- Purpose: close a small robot's left upper arm from behind, and brake its hand-set shoulder hinge so that the arm stays where a pupil puts it.
- Coordinates from the shoulder's centre, mm: x outward, y back, z up the arm. Front half meets it at y = 0.
- On the hinge axis (y) the front half has a post, 4.9 across, ending at y = 4.35, with a screw pilot. A second pilot lies at (1.4, -16.3), in a 3.8 spigot 1.2 high.
- The stub's disc, 13 across, turns on that post; its rear face is at y = 2.
- The arm weighs 50 g and holds 20 g at 97 from the shoulder.
- Elbow servo: case x -5.4 to 8.1, z -37.5 to -21.5, 8 thick. Its 1 mm lead must leave through the shoulder, behind the stub's neck, which is 6.4 wide and 4 thick. The neck points inward (-x), and lies 15 to 70° above that as the arm spreads from 15 to 70°.
- Elbow axis: along x at z = -33.5. The servo's neck, 6 across, reaches x = 10.4; a 3 mm pin, 6 long, runs inward from x = -5.45. The two halves close round both.
- Indoor use by children; unpainted white; 3,000 a year.

At 70° outward, the arm and its load ask for 9.81 × (0.05 × 0.05 + 0.02 × 0.097) × sin 70° = 0.041 N m. Plastic rubbing on plastic would lose its grip as it wears, so an O-ring does the braking; its grip has to be tried.

This half carries a flat seat, 10 mm across, at y = 3.15. The disc's face is at 2.0, so a 1.5 mm cord is squeezed into 1.15 mm, or by 23%. A low spigot, 6.95 mm across, centres the ring. The front half's post enters a 5.1 mm socket inside it. The screw's head bears on a 1.5 mm floor and draws the halves together until they meet at y = 0, which fixes the squeeze by shape and not by the feel of the screwdriver.

The slot for the stub's neck is cut 6.8 mm deep, well beyond the neck's 2 mm half thickness, and the servo's lead leaves there. A pocket beside the servo starts its way.

The wells draw backward, the seat and ribs forward, so the piece is injection moulded in ABS, for the most part 1.6 mm thick, and 1.3 mm round the elbow.

In their plain form three places would be too thick, and would sink in the white skin: a solid block for the elbow's pin would be 3.5 mm thick, a 4.4 mm well like the lower screw's would leave 2.8 mm round the shoulder's screw, and an unbroken wall at the servo's end would make 2.8 mm between servo and lower well. So the pin's block is cored from the parting, which leaves the elbow's own 1.3 mm wall and a 1.2 mm rib, 1 mm apart; the pin lies in both. The shoulder's well is 6.8 mm across behind the screw's seat, with 1.6 mm round it. The 1.2 mm wall between the servo's end and the lower screw's tie is open from the parting to the skin, for 3 mm of the tie's 4.8 mm width. That leaves 1.6 mm beside the well and 2 mm at the tie's two corners, and the servo's end still bears on the wall to both sides. The O-ring's seat stays 2.45 mm thick between socket and rim, but it lies over 3 mm inside the skin, where a sink doesn't show.

CAD program (CadQuery, mm):

```python
"""Left upper arm back."""

import math
import cadquery as cq

DRAFT = 0.6  # degrees, on ribs, bosses and rims
SKIN_DRAFT = 1.5  # degrees, where a skin meets the parting
WALL = 1.6  # limbs
RIB = 1.2
FIT = 0.1  # a side, round what lies in a pocket
LEAD_IN = 0.4  # at the mouths of pockets and bores
BITE = 0.04  # a side, by which crush ribs and clamping ribs grip a servo or horn
CLEAR_D = 2.3
WELL_D, TUBE_D, SEAT = 4.4, 6.6, 1.5
SPIGOT_D, SPIGOT_H = 3.8, 1.2  # each front boss enters the back half's tube and locates it
SCREW_Y = SPIGOT_H + FIT + SEAT  # the heads' seat behind the parting
SERVO_T = 8.0
NANO_L, NANO_H, NANO_NOSE, NANO_NECK, NANO_NECK_D = 16.0, 13.5, 4.0, 2.3, 6.0  # elbow servo
PIN_D = 3.0
SPREAD_RANGE = (15.0, 70.0)
ELBOW_Z = -33.5  # from the shoulder, along the arm
BALL_R, BALL_DROP = 12.2, 14.3  # the shoulder is a sphere above and an egg below
SLEEVE = [(-32, -10.3, 12.4, 9.3, 2.4), (-23, -10.3, 12.6, 9.4, 2.4), (-16, -9.4, 12.3, 9.6, 2.3), (-10, -8.2, 11.8, 9.9, 2.2), (-5, -7, 11.3, 9.9, 2.2)]
SLEEVE_ENDS = [(-14, -12.6), (-14, -29.6), (14, -26.9), (14, -6.9)]
ELBOW_BARREL = (-9.0, 10.3, 7.8, 3.4)  # x0, x1, radius, edge radius
NANO_TOP = ELBOW_BARREL[1] + 0.1 - NANO_NECK  # the elbow servo's case top, along x
DISC_T = 4.0
STUB_NECK = 6.4
PIVOT_D = 5.0
RING_GAP = 1.15
UPPER_ARM_SCREWS = [(1.4, -16.3)]
SHOULDER_RING = (7.0, 1.5)


def slope(degrees):
    return math.tan(math.radians(degrees))


def turned(x, z, degrees):
    c, s = math.cos(math.radians(degrees)), math.sin(math.radians(degrees))
    return x * c - z * s, x * s + z * c


def rect(x0, x1, z0, z1):
    return [(x0, z0), (x1, z0), (x1, z1), (x0, z1)]


def grown(points, by):
    """A closed run of points, each moved outward."""
    run = [cq.Vector(x, y, 0) for x, y in points]
    hand = math.copysign(1, sum(a.cross(b).z for a, b in zip(run, run[1:] + run[:1])))
    out = []
    for a, b, c in zip(run[-1:] + run[:-1], run, run[1:] + run[:1]):
        m, n = (cq.Vector(d.y, -d.x, 0).normalized() * hand for d in (b - a, c - b))
        p = b + (m + n) * (by / (1 + m.dot(n)))
        out.append((p.x, p.y))
    return out


def slab(outline, y0, y1, draft=DRAFT, grow=0.0):
    """An outline drawn from y0, where it has its size, to y1. It narrows by the draft, or widens by a negative one."""
    ends = [
        cq.Wire.makePolygon([cq.Vector(x, y, z) for x, z in grown(outline, by)], close=True)
        for y, by in ((y0, grow), (y1, grow - slope(draft) * abs(y1 - y0)))
    ]
    return cq.Workplane(obj=cq.Solid.makeLoft(ends, True))


def post(x, z, d, y0, y1, draft=DRAFT):
    """A round boss or hole from y0, where it has its size, to y1."""
    high, start, way = abs(y1 - y0), cq.Vector(x, y0, z), cq.Vector(0, math.copysign(1, y1 - y0), 0)
    if draft:
        solid = cq.Solid.makeCone(d / 2, d / 2 - slope(draft) * high, high, start, way)
    else:
        solid = cq.Solid.makeCylinder(d / 2, high, start, way)
    return cq.Workplane(obj=solid)


def barrel(d, x0, x1, z):
    """A plain cylinder along x."""
    return cq.Workplane("YZ", origin=(x0, 0, z)).circle(d / 2).extrude(x1 - x0)


def bulge(n, count):
    """Points (across, high) at even steps along a quarter of a unit superellipse, from its side to its crown."""
    fine = [(math.cos(t) ** (2 / n), math.sin(t) ** (2 / n)) for t in (k * math.pi / 800 for k in range(400))] + [(0, 1)]
    run = [0]
    for a, b in zip(fine, fine[1:]):
        run.append(run[-1] + math.dist(a, b))
    out = []
    for k in range(count):
        s = run[-1] * k / count
        i = max(j for j, r in enumerate(run) if r <= s)
        t = (s - run[i]) / (run[i + 1] - run[i])
        out.append(tuple(p + (q - p) * t for p, q in zip(fine[i], fine[i + 1])))
    return out + [(0, 1)]


def steady(rows, count=14):
    """Rows at even steps, on curves that pass through the given ones and never overshoot them."""
    steps = [math.hypot(b[0] - a[0], max(abs(v - u) for u, v in zip(a[1:4], b[1:4]))) for a, b in zip(rows, rows[1:])]
    rates = [[(v - u) / h for u, v in zip(a, b)] for a, b, h in zip(rows, rows[1:], steps)]
    slopes = [rates[0], *([2 * p * q / (p + q) if p * q > 0 else 0 for p, q in zip(a, b)] for a, b in zip(rates, rates[1:])), rates[-1]]
    out = []
    for i in range(count):
        s, k = i * sum(steps) / (count - 1), 0
        while k < len(steps) - 1 and s > steps[k]:
            s, k = s - steps[k], k + 1
        t, h = s / steps[k], steps[k]
        out.append([(1 + 2 * t) * (1 - t) ** 2 * a + t * (1 - t) ** 2 * h * p + t * t * (3 - 2 * t) * b + t * t * (t - 1) * h * q for a, b, p, q in zip(rows[k], rows[k + 1], slopes[k], slopes[k + 1])])
    return out


def hull(rows, wall=0.0):
    """Half a limb, lofted up z through rows (z, x0, x1, depth, fullness); with a wall, the room in it. It starts a little past the parting."""
    past, sections = 1.0 if wall else 0.5, []
    for z, x0, x1, depth, n in steady(rows):
        half, high, lean = (x1 - x0) / 2 - wall, depth - wall + past, slope(SKIN_DRAFT)
        quarter = [((half - lean * high * b) * a, high * b - past) for a, b in bulge(n, 6)]
        points = [cq.Vector((x0 + x1) / 2 + a, b, z) for a, b in quarter + [(-a, b) for a, b in quarter[-2::-1]]]
        step = (points[1] - points[0]).Length
        tangents = [cq.Vector(-lean, way, 0) * step for way in (1, -1)]
        arch = cq.Edge.makeSpline(points, tangents=tangents, parameters=list(range(13)), scale=False)
        sections.append(cq.Wire.assembleEdges([arch, cq.Edge.makeLine(points[-1], points[0])]))
    return cq.Workplane(obj=cq.Solid.makeLoft(sections))


def rib(x0, x1, z0, z1, reach, start=-2.0):
    """Inside a link's room: a rib from its wall to start, measured from the parting."""
    return slab(rect(x0, x1, z0, z1), start, reach, -DRAFT)


def pocket(x0, x1, z0, z1, deep):
    """Inside a link's room: a pocket that opens at the parting."""
    return slab(rect(x0, x1, z0, z1), deep, -0.7, -DRAFT)


def lead_in(x0, x1, z0, z1):
    """The chamfer round the mouth of a pocket that is FIT larger than this outline."""
    return slab(rect(x0, x1, z0, z1), LEAD_IN + FIT, -FIT, -45)


def egg(wall, angle=360):
    r, drop = BALL_R - wall, BALL_DROP - wall
    side = [(r * math.sin(t), (r if t < math.pi / 2 else drop) * math.cos(t)) for t in (k * math.pi / 12 for k in range(1, 12))]
    return (
        cq.Workplane("XZ")
        .moveTo(0, r)
        .spline(side + [(0, -drop)], includeCurrent=True)
        .close()
        .revolve(angle, (0, 0, 0), (0, 1, 0))
    )


def elbow_barrel(wall, angle=360):
    x0, x1, r, edge = ELBOW_BARREL
    corners = [(x0 + wall, 0), (x1 - wall, 0), (x1 - wall - 0.2, r - wall), (x0 + wall + 0.2, r - wall)]
    profile = cq.Sketch().polygon(corners + corners[:1]).vertices(">Y").fillet(edge - wall).reset()
    return cq.Workplane("XZ", origin=(0, 0, ELBOW_Z)).placeSketch(profile).revolve(angle, (0, 0, 0), (-1, 0, 0))


def sleeve(wall):
    return hull(SLEEVE, wall).intersect(slab(SLEEVE_ENDS, -0.8 if wall else 0, 12, grow=-wall * 0.8))


def shoulder_slot():
    """The fan that the stub's neck sweeps in the ball; its two edges are the hinge's stops."""
    (low, high), half = (180 - a for a in SPREAD_RANGE), STUB_NECK / 2 + 0.03
    return [turned(0, half, low), turned(16, half, low), turned(19, 0, (low + high) / 2), turned(16, -half, high), turned(0, -half, high)]


def upper_arm_form():
    seat = DISC_T / 2 + RING_GAP + SCREW_Y
    form = egg(0, 180).union(sleeve(0)).union(elbow_barrel(0, 180))
    for x, z in UPPER_ARM_SCREWS:  # wells down to the screws' seats
        form = form.cut(post(x, z, WELL_D, SCREW_Y, 14, -DRAFT))
    # so wide that only a wall is left round it, behind the ring's seat
    return form.cut(post(0, 0, SHOULDER_RING[0] + 2 * SHOULDER_RING[1] - 2 * WALL, seat, 14, -DRAFT))


def upper_arm_room():
    foot, tail, face = NANO_TOP - NANO_H, ELBOW_Z + NANO_L - NANO_NOSE, DISC_T / 2 + RING_GAP
    room = (
        egg(WALL)
        .union(sleeve(WALL))
        .union(elbow_barrel(1.3))
        .union(pocket(-4.5, 6.5, -17, -5, 6.3))
        .cut(post(0, 0, SHOULDER_RING[0] + 2 * SHOULDER_RING[1], face, 14, -DRAFT))
        .cut(post(0, 0, SHOULDER_RING[0] - 0.05, face - 0.6, face + 1, 0))  # centres the ring
        .union(post(0, 0, PIVOT_D + 0.1, 0, face + SPIGOT_H + FIT, 0))
        .union(post(0, 0, CLEAR_D, 0, 8, 0))
    )
    slot = slab(shoulder_slot(), DISC_T / 2 + 4.8, -0.7, -DRAFT).cut(post(0, 0, 10.6, -8, 8, 0))
    x, z = UPPER_ARM_SCREWS[0]
    room = (
        room.union(slot)
        .cut(rib(foot - 0.1 - RIB, foot - 0.1, ELBOW_Z - 9, ELBOW_Z + 3, 12))  # holds the elbow's pin, together with the barrel's own wall
        .cut(rib(-12, 14, tail + 0.2, tail + 0.2 + RIB, 12))
        .cut(rib(x - 2.4, x + 2.4, tail + 0.5, z, 12))
        .union(pocket(x - 1.5, x + 1.5, tail - 0.5, tail + 1.35, 7.7))  # opens the wall at the servo's end, down to the skin, where the tie would thicken it
    )
    for x, z in UPPER_ARM_SCREWS:  # tubes
        hole = post(x, z, SPIGOT_D + 0.1, SPIGOT_H + FIT, -0.5, -4).union(post(x, z, CLEAR_D, 0, SCREW_Y + 0.5, 0))
        room = room.cut(post(x, z, TUBE_D, -2, 12, -DRAFT)).union(hole)
    nose = (
        cq.Workplane("XZ", origin=(0, 0, ELBOW_Z))
        .polyline([(foot - 0.2, 0), (NANO_TOP + 0.2, 0), (NANO_TOP + 0.15, NANO_NOSE + 0.15), (foot - 0.15, NANO_NOSE + 0.15)])
        .close()
        .revolve(360, (0, 0, 0), (1, 0, 0))
    )
    room = (
        room.union(pocket(foot - FIT, NANO_TOP + FIT, ELBOW_Z - 1.5, tail + FIT, SERVO_T / 2 + FIT))
        .union(lead_in(foot, NANO_TOP, ELBOW_Z - NANO_NOSE, tail))
        .union(nose)
    )
    for x in (-3, 4.8):  # the two halves clamp the elbow servo between these
        room = room.cut(rib(x, x + RIB, ELBOW_Z - 9, tail + 0.5, 12, SERVO_T / 2 - BITE))
    return (
        room.union(barrel(NANO_NECK_D + 0.06, NANO_TOP, 12, ELBOW_Z))
        .union(barrel(PIN_D, -10, foot + 0.5, ELBOW_Z))
        .union(pocket(-6, -3.3, tail - 4, tail + 3, 6))  # way of the elbow servo's lead
    )


# A moulding: its outer form, which the cavity gives, less its room, which the core gives.
result = upper_arm_form().cut(upper_arm_room())
```
